A quarter turn of this pin should lock or free the needle of a tagging gun. A small lever on the far side of the nose turns it.

Measured from the pin's own axis, with z = 0 at the needle's axis height:

- Needle base: 4 mm in diameter, crossing at right angles, 3 mm below the pin's axis, with a 3.5 mm round recess centred on that axis
- Bore in the nose: 3.55 mm from z 3.6 down to a shoulder at z -2.2, then 2.75 mm to the far face at z -3.6
- Lever: 2.4 mm thick, from z -3.7 to -6.1; it must turn with the pin and stay on for good
- Locked position: lever upright; free position: 90° away, with the lever toward the needle's point
- Load: 12 N along the needle at each shot; a jam can reach 215 N, so state the effect
- Quantity: 100,000 a year

A round pin with one flat does the whole job. Its 3.4 mm body reaches 0.7 mm into the needle base when locked. The flat lies 0.6 mm from the axis, so after a quarter turn it clears the base by 0.4 mm and the needle slides out.

The flat runs on down the 2.6 mm tail, where it keys the lever without a second feature. Above z 2.2 the pin stays fully round and bears in the mouth of the bore.

The step between body and tail rests on the bore's shoulder. The tail's end is heat-staked into a head 3.6 mm across and 0.5 mm thick, which keeps the lever on and traps the nose wall between them. This needs no screw or clip.

Moulded acetal turns easily and stakes well. The 12 N thrust on about 1.5 mm² is 8 MPa. A 215 N jam would mean some 145 MPa and would crush the contact.

The part in OpenSCAD (millimetres):

```openscad
// Lock pin, drawn locked: x runs back from the needle's point, y up.

$fn = 96;
eps = 0.01;

PLAY = 0.2;
BLOCK_Z = 3.6;
BASE_D = 4;
LOCK_D = 3.4;
LOCK_TAIL = 2.6;
LOCK_HEAD = [3.6, 0.5];  // diameter, thickness
LOCK_STEP = 2.2;
LOCK_FLAT = 0.6;
LOCK_T = 2.4;
LOCK_END = -BLOCK_Z - 0.1 - LOCK_T;

// As moulded, with its tail down to end.
module lock_pin(end) {
    difference() {
        union() {
            translate([0, 0, -LOCK_STEP + 0.05])
                cylinder(d = LOCK_D, h = BLOCK_Z + LOCK_STEP - 0.05);
            translate([0, 0, end])
                cylinder(d = LOCK_TAIL, h = -end);
        }
        // the flat frees the needle and keys the lever
        translate([-5, -5, end - eps])
            cube([5 - LOCK_FLAT, 10, BASE_D / 2 + PLAY - end + eps]);
    }
}

module head() {
    translate([0, 0, LOCK_END - LOCK_HEAD[1]])
        cylinder(d = LOCK_HEAD[0], h = LOCK_HEAD[1]);
}

union() {
    lock_pin(LOCK_END - eps);
    head();  // heat-staked over the lever
}
```
